- Purpose: it carries the left side of a tilting pedal tray on a simulator and locks the tray at 0, 7.5, 15 or 25°.
- Datum: the tilt pivot, an M8 screw across the machine. Forward is away from the driver.
- Tray: its flat left cheek moves just inside this piece, 98 mm from the machine's centre plane. It carries a guide screw, M6, 90 mm ahead of the pivot when flat.
- The cheek also has holes on a 120 mm radius for a 6 mm index pin. With the tray flat they lie 25, 17.5, 10 and 0° above level.
- Pin: a bought spring plunger with an M10 x 1 thread, worked from outside.
- Below: a flat plate 28 mm under the pivot, with M6 threads 112 mm from the centre plane, 10 mm behind the pivot and 14 and 120 mm ahead.
- Load: 700 N on the brake, 164 mm above the pivot.
- Dusty shoes, indoors. 60 a year.

Braking turns the tray with 700 × 0.164 = 115 N m, which the index pin holds at 120 mm radius with about 960 N. That force lies in the plane of this piece, where a flat plate is stiff, so 3.04 mm S235 sheet with one fold will do. It is laser-cut and folded, and zinc plated against scuffing shoes only when the plunger's nut is welded on, as zinc fumes in the weld and spoils it.

The upright side stands 0.3 mm off the cheek. It has an 8.3 mm pivot hole and an arc slot at 90 mm radius, 6.3 mm wide and 25° long. The guide screw runs in that slot, whose ends stop the tilt at both limits.

The plunger's 10.5 mm hole lies 25° above level, where each of the tray's holes arrives in turn. A 3 mm sheet holds too little thread, so a nut is welded over it. The side is 94 mm high there and only 46 mm at the pivot.

The 24 mm foot turns outward, so its three screws can be reached.

CAD program (build123d, mm):

```python
"""Left quadrant. The index pin is on the brake's side."""

import math
from typing import NamedTuple
from build123d import *

SMALL_TUBE = 40
SHEET = 3.04
PLATE = 4.76
SLAB = 6.35
PLAY = 0.3  # on each side of the tray, between its cheek and the quadrant
FLOOR_Z = 363
FLOOR_TOP = FLOOR_Z + SMALL_TUBE / 2
SLIDE_H = 26
PEDAL_RAIL_Z = FLOOR_TOP + PLATE
PEDAL_PLATE_Z = PEDAL_RAIL_Z + SLIDE_H
QUADRANT_Z, QUADRANT_SCREW_X, QUADRANT_SCREWS = PEDAL_PLATE_Z + SLAB, 112, (840, 864, 970)
PEDAL_PIVOT = (850, 448)
PEDAL_TILTS = (0, 7.5, 15, 25)
PEDAL_INDEX_R = 120
PEDAL_SLOT_R = 90
CRADLE_X = 98
UP, DOWN, RIGHT, LEFT, FRONT, REAR = (Vector(v) for v in ((0, 0, 1), (0, 0, -1), (1, 0, 0), (-1, 0, 0), (0, 1, 0), (0, -1, 0)))


def sin(angle):
    return math.sin(math.radians(angle))


def cos(angle):
    return math.cos(math.radians(angle))


def tan(angle):
    return math.tan(math.radians(angle))


def polar(radius, angle, centre=(0, 0)):
    return centre[0] + radius * cos(angle), centre[1] + radius * sin(angle)


def rounded_edges(points, radii, closed):
    """Lines through the points, with an arc of its radius in each corner."""
    corners = []
    for k, (p, r) in enumerate(zip(points, radii)):
        if not r:
            corners.append((p, None, p))
            continue
        a, b = (points[k - 1] - p).normalized(), (points[(k + 1) % len(points)] - p).normalized()
        half = a.get_angle(b) / 2
        corners.append((p + a * r / tan(half), p + (a + b).normalized() * r * (1 / sin(half) - 1), p + b * r / tan(half)))
    edges = []
    for k, (start, middle, end) in enumerate(corners):
        if middle is not None:
            edges.append(Edge.make_three_point_arc(start, middle, end))
        following = corners[(k + 1) % len(corners)][0]
        if (closed or k < len(corners) - 1) and (following - end).length > 1e-6:
            edges.append(Edge.make_line(end, following))
    return edges


def outline(*corners):
    """A face from corners (x, y) or (x, y, radius)."""
    face = Face(Wire(rounded_edges([Vector(c[0], c[1]) for c in corners], [c[2] if len(c) > 2 else 0 for c in corners], True)))
    return face if face.normal_at().Z > 0 else -face


def oblong(x0, x1, y0, y1, radius=0):
    return outline((x0, y0, radius), (x1, y0, radius), (x1, y1, radius), (x0, y1, radius))


def disc(x, y, diameter):
    return Face(Wire.make_circle(diameter / 2, Plane((x, y, 0))))


def arc_slot(centre, radius, first, last, width):
    with BuildSketch() as sketch:
        SlotArc(Edge.make_three_point_arc(*[polar(radius, a, centre) for a in (first, (first + last) / 2, last)]), width)
    return sketch.sketch.face()


def cut_out(face, *windows):
    with BuildSketch() as sketch:
        add(face)
        for window in windows:
            add(window, mode=Mode.SUBTRACT)
    return sketch.sketch.face()


class Bore(NamedTuple):
    """A drilled hole. With a thread, d is its size; a blind thread is drilled three pitches deeper. takes names what is set in it."""
    at: tuple
    along: tuple
    d: float
    depth: float
    pitch: float = 0
    blind: bool = False
    countersink: float = 0
    takes: str = ""


def drill(bores):
    """Takes the holes out of the part that is being built."""
    tools = []
    for b in bores:
        tools.append(Solid.make_cylinder(b.d / 2, b.depth + 1, Plane(Vector(b.at) - Vector(b.along), z_dir=b.along)))
        if b.blind:
            tools[-1] += Solid.make_cylinder((b.d - b.pitch) / 2, b.depth + 3 * b.pitch, Plane(b.at, z_dir=b.along))
        if b.countersink:
            tools[-1] += Solid.make_cone(b.countersink / 2 + 0.5, 0, b.countersink / 2 + 0.5, Plane(Vector(b.at) - Vector(b.along) * 0.5, z_dir=b.along))
    add(tools, mode=Mode.SUBTRACT)


class Sheet:
    """A folded sheet: a base face on z = 0, and flanges. Outlines run to the sharp corners of the underside."""

    def __init__(self, thickness, face):
        self.t = self.r = thickness
        self.faces, self.folded, self.unfolded, self.bends, self.strips, self.knees = [face], [Location()], [Location()], [], [], []

    def hinge(self, a, b):
        return Location((a[0], a[1], 0), (0, 0, math.degrees(math.atan2(b[1] - a[1], b[0] - a[0]))))

    def flange(self, a, b, angle, face, on=0, past=5, relief=None):
        """Adds a flange to the left of the edge a to b. Its face has x along that edge and y away from it; a positive angle folds up.
        Beyond a relief at the edge's end, the face may reach below the fold."""
        t, r, edge, length = self.t, self.r, self.hinge(a, b), math.dist(a, b)
        back = (r + t * (angle > 0)) * tan(abs(angle) / 2)
        allowance = math.radians(abs(angle)) * (r + 0.38 * t)
        self.faces[on] = self.faces[on].cut(edge * oblong(-past, length + past, -back, 1)).face()
        face = face.cut(oblong(-(relief or length), length + (relief or length), -50, back))
        flat = self.unfolded[on] * edge
        ends = lambda shape, y: [(e.bounding_box().min.X, e.bounding_box().max.X) for e in shape.edges() if all(abs((e @ u).Y - y) < 1e-4 for u in (0, 1))]
        spans = [(max(p[0], c[0]), min(p[1], c[1])) for p in ends(edge.inverse() * self.faces[on], -back) for c in ends(face, back)]
        spans = [(x0, x1) for x0, x1 in spans if x1 > x0]
        for x0, x1 in spans:
            section = Plane.XZ.offset(back) * oblong(x0, x1, 0, t)
            axis = Axis((0, -back, r + t if angle > 0 else -r), (math.copysign(1, angle), 0, 0))
            self.knees.append(self.folded[on] * edge * Solid.revolve(section, abs(angle), axis))
            self.strips.append(flat * oblong(x0, x1, -back, allowance - back))
        line = [(flat * Pos(x, allowance / 2 - back)).position for x in (min(spans)[0], max(spans)[1])]
        self.bends.append((*line, angle))
        self.faces.append(face)
        self.folded.append(self.folded[on] * edge * Rot(angle, 0, 0))
        self.unfolded.append(flat * Pos(0, allowance - 2 * back))
        return len(self.faces) - 1

    def fold(self):
        add([*[at * Solid.extrude(f, UP * self.t) for at, face in zip(self.folded, self.faces) for f in face.faces()], *self.knees])


QUADRANT_X = CRADLE_X + PLAY


def quadrant_sheet():
    """The right quadrant; its origin lies under the fold, at the pivot."""
    rear, front, foot, pivot = -18, PEDAL_INDEX_R + 14, 24, (18, PEDAL_PIVOT[1] - QUADRANT_Z)
    sheet = Sheet(SHEET, outline((0, rear), (foot, rear, 4), (foot, front, 4), (0, front)))
    side = outline((0, 0), (front - rear, 0), (front - rear, 94, 10), (92, 94, 10), (56, 46, 20), (0, 46, 14))
    windows = [disc(*pivot, 8.3), arc_slot(pivot, PEDAL_SLOT_R, 0, PEDAL_TILTS[-1], 6.3)]
    sheet.flange((0, rear), (0, front), 90, cut_out(side, *windows))
    return sheet


INDEX_AT = polar(PEDAL_INDEX_R, PEDAL_TILTS[-1])
QUADRANT_HOLES = [Bore((QUADRANT_SCREW_X - QUADRANT_X, y - PEDAL_PIVOT[0], SHEET), DOWN, 6.6, SHEET) for y in QUADRANT_SCREWS]
PLUNGER_HOLES = [Bore((SHEET, INDEX_AT[0], PEDAL_PIVOT[1] - QUADRANT_Z + INDEX_AT[1]), LEFT, 10.5, SHEET)]
sheet = quadrant_sheet()
bores = QUADRANT_HOLES + PLUNGER_HOLES
mirrored = True

with BuildPart() as part:
    sheet.fold()
    if bores:
        drill(bores)
    if mirrored:
        mirror(about=Plane.YZ, mode=Mode.REPLACE)

result = part.part
```
